This part takes the pull of a lift cylinder into a cradle with two water pumps. Two of them stand side by side, with the cylinder's 21 mm wide eye between; 100 a year.

From the cradle's swing axis, in side view:
- cylinder pin, 16 mm: 55 mm forward, 115 up
- cross tube, 45 mm in diameter: 125 mm straight up
- front face of the upright plate that carries the pumps: 467 mm back, from 132 below to 132 above

The cylinder pulls forward with 8.4 kN, shared by the pair. If the pumps snag, the plate may load the pair with 1.95 kN, up or down. The cradle swings down by 20 degrees, and the floor lies 175 mm above the axis. Pump casings leave 30 mm on each side of the middle. It works in flood water.

One flat plate can join all three points, so I laser-cut it from 8 mm S235. With 22 mm between the pair, the 21 mm eye has room, and each plate ends 19 mm from the middle, clear of the casings.

- Pin: a 16 mm hole, reamed in line with its fellow after welding. The program draws it finished; the laser must cut it at 15 mm, so that drill and reamer find metal all round. It bears with 4.2 kN / (16 × 8) = 33 MPa. At least 14 mm of plate stays round it.
- Tube: a 45.4 mm hole, to slide on and weld.
- Rear arm: about 82 mm deep near the tube and 50 mm at the pump plate, since the bending fades toward that end. A snag puts 1.95 kN × 445 mm on the pair, about 50 MPa at the deep end.

The top edge ends 159 mm above the axis and stays under the floor through the swing. Corners are rounded by 6 mm.

CAD program (OpenSCAD, mm):

```openscad
// Cradle lever.

$fn = 96;

LUG_T = 8;
PUMP_X = 820;
PUMP_Z = 325;
PIVOT_X = 345;
PIVOT_Z = PUMP_Z;
CRADLE_D = 45;
CRADLE_Z = 450;
CYLINDER_HEAD = [290, 440];
CYLINDER_PIN_D = 16;
eps = 0.01;

// A polygon with all its corners, outer and inner, rounded to r.
module shape(points, r) {
    offset(r = -r) offset(r = 2 * r) offset(delta = -r)
        polygon(points);
}

module hole(d, place, t) {
    translate([place[0], place[1], -eps])
        cylinder(d = d, h = t + 2 * eps);
}

CRADLE_SEAT = [0, CRADLE_Z - PIVOT_Z];
PUMP_PLATE_X = PUMP_X - LUG_T - PIVOT_X;

x = CYLINDER_HEAD[0] - PIVOT_X;
z = CYLINDER_HEAD[1] - PIVOT_Z;
top = CRADLE_Z - PIVOT_Z + 34;
outline = [
    [x - 22, z - 20],
    [10, z - 36],
    [PUMP_PLATE_X, -25],
    [PUMP_PLATE_X, 25],
    [20, top],
    [-24, top],
    [x - 22, z + 14]
];

difference() {
    linear_extrude(height = LUG_T) shape(outline, 6);
    hole(CRADLE_D + 0.4, CRADLE_SEAT, LUG_T);
    hole(CYLINDER_PIN_D, [x, z], LUG_T);
}
```
